A glass pH electrode stands upright in a vessel's lid, and a knock on its head could snap it. This part steadies its 12 mm body somewhere between 18 and 66 mm above the lid, and is itself carried by a 4 mm upright rod, screwed into the lid from above, whose axis is 14 mm from the electrode's. It must be adjustable in height and come away sideways, since the electrode's head is wider than its body. A second electrode, 14 mm thick, stands 30 mm from the first. Count on 10 N at the head, 96 mm up. It stays in place during steaming at 121 °C. We need 300 a year.

The part ties the electrode to the rod, so it is a small block with a slot at one end and a hole at the other. I cut it from 6063-T6 flat bar, mill the slot and drill the holes. It never touches the culture, so stainless steel isn't needed.

The slot is 12.2 mm wide and open at the end, so the fork slides on from the side while the rod is out. The rod then goes down through its hole and is screwed into the lid. To take the fork off, slacken the set screw and unscrew the rod first. The slot's round bottom lies on the electrode's axis, and the prongs reach 7 mm past that axis, enough to hold the body on both sides. A knock straight out of the open end isn't held.

With the fork's middle 56 mm above the lid, 10 N at the head becomes at most 10 x 96 / 56 = 17 N. Prongs 3.9 mm thick and 16 mm high see about 3 MPa.

The rod's hole is 4.1 mm, and an M3 set screw from the outer end fixes the height. The 16 mm height also keeps the fork from tilting on the rod. At 20 mm wide it stays clear of the second electrode.

CAD program (CadQuery, mm):

```python
"""Probe fork. Z points up from its underside, 48 mm above the lid; the origin is on the electrode's axis, and the rod lies towards +X."""

import cadquery as cq

STEM_D = 12
FORK = (28, 20, 16)
FORK_BACK = 7
ROD_D = 4
ROD_OFF = 14

length, width, height = FORK
fork = (
    cq.Workplane("XY")
    .center(length / 2 - FORK_BACK, 0)
    .rect(length, width)
    .extrude(height)
    .faces(">Z")
    .workplane(origin=(-FORK_BACK, 0, height))
    .slot2D(2 * FORK_BACK + STEM_D + 0.2, STEM_D + 0.2)
    .cutThruAll()
    .faces(">Z")
    .workplane(origin=(ROD_OFF, 0, height))
    .hole(ROD_D + 0.1)
    .faces(">X")
    .workplane(origin=(length - FORK_BACK, 0, height / 2))
    .hole(3, length - FORK_BACK - ROD_OFF)
)

result = fork
```
